One prosthetic finger is pulled by a screw and rod, and this housing holds that drive together. Datum: screw axis, x=0 at the rear, x toward the finger. The screw runs in a 6 x 12 x 3 ball bearing; then come its 0.8 mm collar and a 6 x 12 x 4.5 thrust bearing, with 0.15 mm of float. Both go in from the rear, behind a plate with two M1.6 screws. The rod is 6.94 mm across, with a flat 2.5 mm below the axis that ends just behind a 1.5 mm cross pin when the finger is open; it must stay in line and not turn. A 10 mm gearmotor, 33 long with an M9 x 0.5 nose of 3 mm, lies parallel, 11.5 mm below, shaft to the rear. The seat is 18.5 mm below and 12 wide, with two M2 screws at x=8.5, 4.3 mm either side, which reach 3 mm in. The finger pulls forward with up to 1,300 N; a prop 8.6 mm wide meets the housing at x=36, from 4.3 to 6.2 mm below the axis. The next drive's axis is 14.5 mm away. 1,600 a year.

Two parallel bores have to keep their 11.5 mm distance for the gears, so both are milled in one block of 6061-T6. Hard anodising gives the rod a hard bore to slide in.

From the rear, a 12 mm bore 8.45 mm deep takes both bearings and ends in a shoulder. The finger's 1,300 N lands there on a ring between 12 and 7 mm, or 75 mm², at 17 MPa. A 7 mm bore then guides the rod to x=36. The nose has a flat foot reaching 6.2 mm below the axis, which meets the prop over 8.6 × 1.9 mm, at about 80 MPa.

The barrel round the bearings is 14 mm across, which just clears the next drive. One retainer screw gets a small ear, because the 1 mm barrel wall has no room for it. The motor goes in from the front and screws into the rearmost 3 mm. The holes of the seat screws open into its bore 3.1 mm above the seat, so the next longer screw would press on the motor. A cross hole near the nose takes a pin that lies under the rod's flat, keeps the rod from turning and ends its stroke.

The part in CadQuery (millimetres):

```python
"""Drive housing."""

import math
import cadquery as cq

SEAT_Z = 12.5
ROD_Z = 31
SEAT_W = 12
MODULE = 0.5
GEAR_TEETH = 23
MOTOR_DROP = MODULE * GEAR_TEETH
MOTOR_D = 10
MOTOR_NOSE = 3
MOTOR_NOSE_D = 9
MR126 = (6, 12, 3)
F6_12M = (6, 12, 4.5)
LEAD_IN = 0.3
END_FLOAT = 0.15
SCREW_COLLAR = (7.5, 0.8)
THRUST_X = MR126[2] + SCREW_COLLAR[1]
SEAT_DEPTH = THRUST_X + F6_12M[2] + END_FLOAT
HOUSING_BLOCK, HOUSING_L, BARREL_R, BARREL_L, GUIDE_FOOT = 19, 36, 7, 10, 6.2
HOUSING_SCREWS, HOUSING_HOLE = [(8.5, 4.3), (8.5, -4.3)], 4.6  # at the rear, which the finger's pull lifts
RETAINER_SCREWS = [(-5.4, 5.3), (4.5, -6.1)]
EAR_R = 1.7  # the barrel's ear for the upper screw
ROD_D = 7
ROD_STOP = (33.5, -3.3)
SMALL_PIN_D = 1.5


def polar(r, degrees):
    return r * math.cos(math.radians(degrees)), r * math.sin(math.radians(degrees))


def belt(*wheels):
    """The outline of a belt laid anticlockwise round wheels (y, z, radius): 0 is a corner, a negative radius a hollow."""
    pairs = list(zip(wheels, wheels[1:] + wheels[:1]))
    ways = [math.degrees(math.atan2(b[1] - a[1], b[0] - a[0]) - math.acos((a[2] - b[2]) / math.dist(a[:2], b[:2]))) for a, b in pairs]

    def on(wheel, way):
        dx, dy = polar(wheel[2], way)
        return wheel[0] + dx, wheel[1] + dy

    outline = cq.Workplane("YZ").moveTo(*on(wheels[0], ways[-1]))
    for (a, b), before, way in zip(pairs, ways[-1:] + ways, ways):
        wrap = (way - before) % 360 if a[2] > 0 else -((before - way) % 360)
        if a[2]:
            outline = outline.threePointArc(on(a, before + wrap / 2), on(a, way))
        outline = outline.lineTo(*on(b, way))
    return outline.close()


half, foot, guide = SEAT_W / 2, SEAT_Z - ROD_Z, ROD_D / 2 + 1

barrel = belt(
    (-half, foot, 0), (half, foot, 0), (half + 4.5, -5, -4.5), (0, 0, BARREL_R), (*RETAINER_SCREWS[0], EAR_R),
    (0, 0, BARREL_R), (-half - 4.5, -5, -4.5),
).extrude(BARREL_L)
block = belt(
    (-half, foot, 0), (half, foot, 0), (half, -MOTOR_DROP, 0), (0, 0, guide), (-half, -MOTOR_DROP, 0)
).extrude(HOUSING_BLOCK)
rod_guide = belt((-guide, -GUIDE_FOOT, 0), (guide, -GUIDE_FOOT, 0), (0, 0, guide)).extrude(HOUSING_L)

# bearing seat and rod bore, with a lead-in at each end
bore = (
    cq.Workplane("XY")
    .polyline([
        (0, 0),
        (0, MR126[1] / 2 + LEAD_IN),
        (LEAD_IN, MR126[1] / 2),
        (SEAT_DEPTH, MR126[1] / 2),
        (SEAT_DEPTH, ROD_D / 2),
        (HOUSING_L - LEAD_IN, ROD_D / 2),
        (HOUSING_L, ROD_D / 2 + LEAD_IN),
        (HOUSING_L, 0),
    ])
    .close()
    .revolve(360, (0, 0, 0), (1, 0, 0))
)
rod_stop = cq.Workplane("XZ").center(*ROD_STOP).circle(SMALL_PIN_D / 2).extrude(BARREL_R, both=True)
motor_nose = cq.Workplane("YZ", origin=(0, 0, -MOTOR_DROP)).circle(MOTOR_NOSE_D / 2).extrude(HOUSING_BLOCK)
motor = (
    cq.Workplane("YZ", origin=(MOTOR_NOSE, 0, -MOTOR_DROP))
    .circle(MOTOR_D / 2 + 0.1)
    .extrude(HOUSING_BLOCK - MOTOR_NOSE)
)
retainer_screws = cq.Workplane("YZ").pushPoints(RETAINER_SCREWS).circle(0.8).extrude(4.5)
housing_screws = cq.Workplane("XY", origin=(0, 0, foot)).pushPoints(HOUSING_SCREWS).circle(1).extrude(HOUSING_HOLE)

result = (
    barrel.union(block)
    .union(rod_guide)
    .cut(bore)
    .cut(rod_stop)
    .cut(motor_nose)
    .cut(motor)
    .cut(retainer_screws)
    .cut(housing_screws)
)
```
